Six signal and supply wires, a loose bundle 2.2 mm across, cross the elbow drive of an underwater arm along its axis. Something must keep them off the spinning motor shaft.

- Datum: the underside of the output hub. The hub has a 4.03 mm bore, 28.3 mm long, and turns slowly through half a turn.
- From 39 to 70 mm above the datum lies the hollow motor shaft, bored 5 mm, turning at 1,000 rpm.
- At the far end a plastic cap with a 4.04 mm bore carries a ring magnet from 71 to 74 mm. An angle sensor beside it reads the hub's position, so magnet and hub must turn as one and the field must not be disturbed.
- The wires twist inside and must not chafe. One pair carries data past the motor.
- Dry; no load but the cap and magnet. Quantity: 200 a year.

Everything here is a matter of half millimetres. A 4 mm outside diameter leaves 0.5 mm all round inside the 5 mm shaft. A 0.4 mm wall gives a 3.2 mm bore, which again leaves 0.5 mm round the bundle, so the wires can twist loosely.

The tube is 74 mm long, from the hub's underside to the top of the magnet. Bonded over 28.3 mm in the hub, it stands free for the rest, and no bearing is needed inside the shaft.

Stainless 316 is stiff enough at that wall to stay clear of the shaft. It is practically non-magnetic, so it leaves the sensor's field alone, and as metal it screens the data pair from the motor.

Drawn capillary tube comes in this size, so the part is only sawn to length. The mouths are brushed and polished round for the wires' sake.

The part in CadQuery (millimetres):

```python
"""Bend wire tube. The hub's underside, the datum, lies at z = -28; the tube runs up from there to z = 46."""

import cadquery as cq

HUB = -28
LIFT = 17.5
LONGER = 2
WIRE_TUBE_D = 4
WIRE_TUBE_WALL = 0.4
WIRE_TUBE_TOP = 26.5
WIRE_BORE = WIRE_TUBE_D - 2 * WIRE_TUBE_WALL

rear_lift = LIFT + LONGER

tube = (
    cq.Workplane("XY", origin=(0, 0, HUB))
    .circle(WIRE_TUBE_D / 2)
    .circle(WIRE_BORE / 2)
    .extrude(rear_lift + WIRE_TUBE_TOP - HUB)
)

result = tube
```
